- Cold cup round the 15 K panels of a cryopump. It hangs open end down from a 77 K station, keeps room-temperature radiation off the panels and carries a louver on its inner wall.
- Depths are from the station's underside; radii from the pump's axis.
- Station: 76 mm across, eight M4 holes on 67 mm, with 0.2 mm indium foil between. A second station, 44 mm across, hangs below and must pass through as the cup is fitted.
- Thermometer capillary with a 5 mm bulb: passes at 46 mm radius, midway between two screws.
- Room: shell bore 200.2 mm, at room temperature; the gate valve's face is at 160 mm depth.
- The mouth must admit at least 3,500 l/s of water vapour, at 14.7 l/s per cm².
- Heat: 459 W/m² through the mouth and on the outside. The stage gives about 25 W, of which 5 W is already spent.
- High vacuum, regular warming to 70 °C.
- 400 a year.

A wide mouth pumps more water but also admits more heat. At 187.6 mm it has 276 cm², which gives 4,060 l/s and lets in 12.7 W. The 190 mm outside clears the shell by 5.1 mm, and the rim stops 6 mm short of the valve's face.

- **Copper:** the 1.2 mm wall has 712 mm². Carrying 12.7 W along 150 mm costs about 5 K at 500 W/m K. Stainless, at 12.3 W/m K, would need over 200 K.
- **Spinning:** one seamless cup from soft sheet, with a 12 mm inside corner radius and no press dies to pay for at 400 a year.
- **Surfaces:** nickel outside, at an emissivity of 0.1, holds the shell's radiation to 5.5 W (0.12 m² × 459 × 0.1). Black inside absorbs stray radiation before it reflects onto the panels.
- **Floor:** the 50 mm hole passes the 44 mm station and leaves a ring out to 76 mm for the indium joint. Eight 4.5 mm holes take the screws. A 6 mm hole passes the 5 mm bulb.

CAD program (CadQuery, mm):

```python
"""Shield, drawn open end up. z = 0 is the floor's inner face, at 1.4 mm depth under the station.

SHIELD_MOUTH_Z and STATION1_Z are heights over the gate valve's face.
"""

from math import cos, radians, sin
import cadquery as cq

SHIELD_MOUTH_Z = 6
STATION1_Z = 160
CLEAR = {3: 3.4, 4: 4.5, 6: 6.6}
STATION1_PCD = 67
INDIUM = 0.2
SHIELD_D, SHIELD_T, SHIELD_CORNER, SHIELD_HOLE, CAPILLARY_HOLE, CAPILLARY_R = 190, 1.2, 12, 50, 6, 46
SHIELD_R, SHIELD_Z = SHIELD_D / 2 - SHIELD_T, STATION1_Z - INDIUM - SHIELD_T


def polar(r, angle):
    return r * cos(radians(angle)), r * sin(radians(angle))


def circle_of(pcd, count, start=0):
    return [polar(pcd / 2, start + 360 * k / count) for k in range(count)]


STATION1_XY = circle_of(STATION1_PCD, 8, 22.5)


def shield_section():
    """Sheet laid on the outside of a mandrel line."""
    height = SHIELD_Z - SHIELD_MOUTH_Z
    corner_x = SHIELD_R - SHIELD_CORNER
    return (
        cq.Workplane("XZ")
        .moveTo(SHIELD_HOLE / 2, 0)
        .lineTo(corner_x, 0)
        .tangentArcPoint((SHIELD_R, SHIELD_CORNER), relative=False)
        .lineTo(SHIELD_R, height)
        .lineTo(SHIELD_R + SHIELD_T, height)
        .lineTo(SHIELD_R + SHIELD_T, SHIELD_CORNER)
        .tangentArcPoint((corner_x, -SHIELD_T), relative=False)
        .lineTo(SHIELD_HOLE / 2, -SHIELD_T)
        .close()
    )


result = (
    shield_section()
    .revolve(360, (0, 0, 0), (0, 1, 0))
    .copyWorkplane(cq.Workplane("XY"))
    .pushPoints(STATION1_XY)
    .hole(CLEAR[4])
    .copyWorkplane(cq.Workplane("XY"))
    .pushPoints([(0, -CAPILLARY_R)])
    .hole(CAPILLARY_HOLE)
)
```
